The front of a shallow jewellery tray, which the user grips to pull it out. It is seen from all sides.

Measured from its outer face and lower edge, with x from its middle:
- The tray is 750 mm wide outside. At each end the wall meets a side wall 14 mm thick and 60 mm high, at a right angle. No fastener or end grain may show.
- It holds the front edge of a floor board 12 mm thick and 729.4 mm wide. The board's underside is 13 mm up, and its front edge lies 10.3 mm behind the outer face.
- Inserts on the floor reach 58 mm up and must not stand above the rim.
- The runners begin 15 mm behind the outer face, below the floor.
- A hard pull of 200 N must not open the corners.
- Finish to match matt black fittings. Dry rooms, 20,000 a year.

Since every face shows, I use solid maple with a sprayed black lacquer: it can be rounded and grooved without edging. The wall is 14 mm thick, which stops 1 mm short of the runners, and 60 mm high, 2 mm above the inserts.

The ends are mitred at 45°, so no end grain shows. A glued mitre alone is weak, so each has two 5 mm dowel holes, 10.2 mm deep, at 39 and 52 mm up, clear of the floor's groove. They run square to the mitre and leave about 1.5 mm of wood at the outer face, so the drilling depth matters.

The groove is 4 mm deep and 12.3 mm high. It leaves 10 mm of wood in front and 0.3 mm of play for the board and its glue. The edges are rounded to 3 mm for the hand. Saw, router and drill make all of it, with the grain along the length.

The model, in CadQuery:

```python
"""Front wall."""

import cadquery as cq

TRAY_W = 750
TRAY_H = 60
WALL_T, EDGE_R = 14, 3
RECESS = 13
FLOOR_T = 12
GROOVE_DEEP = 4
GROOVE_H = FLOOR_T + 0.3
DOWEL_D = 5
DOWEL_DEEP = 10.2
DOWEL_IN = 10.5
DOWEL_ZS = (39, 52)


def dowel_seats(length):
    """On each mitre, with z pointing into the wall."""
    return [cq.Plane(origin=(end * (length / 2 - DOWEL_IN), DOWEL_IN, z),
                     xDir=(0, 0, 1), normal=(-end, -1, 0))
            for end in (-1, 1) for z in DOWEL_ZS]


length = TRAY_W

mitred = (
    cq.Workplane("XY")
    .polyline([(-length / 2, 0), (length / 2, 0),
               (length / 2 - WALL_T, WALL_T), (-length / 2 + WALL_T, WALL_T)])
    .close()
    .extrude(TRAY_H)
)

groove = (
    cq.Workplane("YZ")
    .moveTo(WALL_T - GROOVE_DEEP, RECESS)
    .rect(GROOVE_DEEP, GROOVE_H, centered=False)
    .extrude(length / 2, both=True)
)

part = (
    cq.Workplane("XY")
    .box(length, WALL_T, TRAY_H, centered=(True, False, False))
    .edges()
    .fillet(EDGE_R)
    .intersect(mitred)
    .cut(groove)
)

for seat in dowel_seats(length):
    part = part.cut(cq.Workplane(seat).circle(DOWEL_D / 2).extrude(DOWEL_DEEP, both=True))

result = part
```
